Both shoulders and the neck of a reception robot are driven by the same servo, each through a pinion like this one, so 900 a year are needed. The servo's 10 mm shaft ends 23.5 mm from its mounting face. It carries a 3 mm wide key, 16 long, starting 6.5 mm from that face and standing 1.2 mm proud. Opposite the key is a flat, 4.3 mm from the shaft's centre and 16 to 22 mm from the face. The mating wheel has 60 teeth of module 1.5 with a 20° pressure angle, is made of hard anodised aluminium, and lies 6.5 to 14.5 mm from the face, its axis 67.5 mm away. The servo's peak torque is 6 N m, in both directions, at about 20 rpm with grease.

Centre distance and wheel settle the teeth: 2 x 67.5 / 1.5 - 60 = 30, a pitch circle of 45 mm. The teeth are 8 mm wide like the wheel's, and thinned by 0.08 mm for backlash.

At 6 N m the teeth carry 6 / 0.0225 = 267 N. With a form factor of 0.36 that is 267 / (8 x 1.5 x 0.36) = 62 MPa, modest for C45. The shoulders swing through 110° and the neck through 90°, so the pinion never makes a full turn, and its teeth meet the wheel no more often than the wheel's teeth meet it. The steel belongs here because the pinion's teeth are slimmer at the root, and because the key presses on its keyway with 6 / 0.005 = 1200 N.

A hub 20 mm across and 9 long reaches to the end of the shaft. It lengthens the keyway to cover the whole key, and gives an M4 set screw room beside the teeth. The key drives; the screw, opposite it on the flat, only stops the pinion from sliding.

The blank is turned and reamed, then hobbed. The keyway runs right through, so it can be broached. Blackening keeps rust off.

The part in CadQuery (millimetres):

```python
"""Pinion. The servo's mounting face is z = 0, and its shaft points to -z."""

import math
import cadquery as cq


def cos(angle):
    return math.cos(math.radians(angle))


MODULE = 1.5
PINION_TEETH = 30
GEAR_W = 8
GEAR_Z = -6.5
BACKLASH = 0.08
PINION_HUB = 20
PINION_HUB_L = 9
SERVO_SHAFT = 10
KEY_W = 3
KEYWAY_DEPTH = 1.4


def gear_outline(plane, teeth):
    """Involute teeth of 20 degrees; one lies on +x."""
    pitch = MODULE * teeth / 2
    base, tip, root = pitch * cos(20), pitch + MODULE, pitch - 1.25 * MODULE
    involute = lambda r: math.sqrt(max((r / base) ** 2 - 1, 0)) - math.acos(min(base / r, 1))
    half = lambda r: (math.pi * MODULE / 2 - BACKLASH) / (2 * pitch) + involute(pitch) - involute(r)
    at = lambda r, angle: (r * math.cos(angle), r * math.sin(angle))
    step = 2 * math.pi / teeth
    outline = plane.moveTo(*at(root, -half(root)))
    for k in range(teeth):
        angle = k * step
        outline = (
            outline.threePointArc(at(pitch, angle - half(pitch)), at(tip, angle - half(tip)))
            .lineTo(*at(tip, angle + half(tip)))
            .threePointArc(at(pitch, angle + half(pitch)), at(root, angle + half(root)))
        )
        if k < teeth - 1:
            outline = outline.lineTo(*at(root, angle + step - half(root)))
    return outline.close()


SET_SCREW_Z = GEAR_Z - GEAR_W - PINION_HUB_L / 2

hub = cq.Workplane("XY", origin=(0, 0, GEAR_Z - GEAR_W)).circle(PINION_HUB / 2).extrude(-PINION_HUB_L)
keyway = cq.Workplane("XY").box(SERVO_SHAFT / 2 + KEYWAY_DEPTH, KEY_W, 60, centered=(False, True, True))
set_screw = cq.Workplane("YZ", origin=(0, 0, SET_SCREW_Z)).circle(4 / 2).extrude(-PINION_HUB)

pinion = (
    gear_outline(cq.Workplane("XY", origin=(0, 0, GEAR_Z)), PINION_TEETH)
    .extrude(-GEAR_W)
    .union(hub)
    .faces(">Z")
    .workplane(origin=(0, 0, 0))
    .hole(SERVO_SHAFT)
    .cut(keyway)
    .cut(set_screw)
)

result = pinion
```
